Each panel lead of our roof inverter enters its plug through a threaded spigot. This part keeps water out there: IP67, outdoors, -40 to 65 °C.

Measure from the spigot's end face, positive into the plug. The spigot's bore is 10.4 mm across at 0 and 10.2 mm at 4.5 mm, where a shoulder narrows it to 9.2 mm. The lead's round jacket is 5.7 mm across.

Outside the face stands a clamp ring with six jaws, closed by a nut. Once closed, its inside is a cone, 9.8 mm across at -0.6 mm and 5.1 mm at -4.9 mm, where the jaws begin to grip the lead. The clamp takes any pull on the lead, and may press on your part for good.

The part is slid along the lead before the plug is closed. An inverter has four, so we need 1.2 million a year.

Water can creep in along the jacket and along the spigot's bore, so one ring has to press on both. I mould it in silicone, which stays soft at -40 °C.

The body is 10.6 mm across and 4.5 mm long, and fills the bore from shoulder to face. Its hole is 5.3 mm, so it also stretches onto the 5.7 mm lead. The free wall of 2.65 mm sits in a gap of 2.25 mm at the shoulder and 2.35 mm at the face, a squeeze of 15 and 11%.

A conical nose runs 3.4 mm out into the clamp and ends 7.3 mm across, where the closed clamp measures 6.7 mm. Tightening the nut therefore presses the nose onto the lead and the body against its shoulder. The nose stops 1.5 mm short of the gripping jaws, so that they bite the jacket and not the rubber.

With a straight hole and an outside that only narrows towards the nose, it leaves a plain two-part mould.

The model, in build123d:

```python
"""PV seal."""

from build123d import *

DC_CABLE = 5.7
SQUEEZE = 0.4
PV_NUT = 18.5
PV_THREAD = 14
PV_SPIGOT = 11
PV_SEAL = 10.2
NUT_END = 1.6
PV_SEAL_SEAT = 6.5
PV_GLAND = (PV_NUT, PV_THREAD, PV_SPIGOT, DC_CABLE)


def turned(profile):
    """A solid of revolution about z, from (diameter, z) corners."""
    with BuildPart() as part:
        with BuildSketch(Plane.XZ):
            Polygon(*[(d / 2, z) for d, z in profile], align=None)
        revolve(axis=Axis.Z)
    return part.part


def make_seal(d, seat, length, _, spigot, cable):
    """Tight in the spigot and on the lead, with a nose that lies in the clamp. The spigot's end face is at z = -spigot, here -11; +z runs into the plug."""
    bore, nose = cable - SQUEEZE, NUT_END - length + 2.5
    return turned([(bore, -seat), (d + SQUEEZE, -seat), (d + SQUEEZE, -spigot), (cable + 1.6, nose), (bore, nose)])


result = make_seal(PV_SEAL, PV_SEAL_SEAT, *PV_GLAND)
```
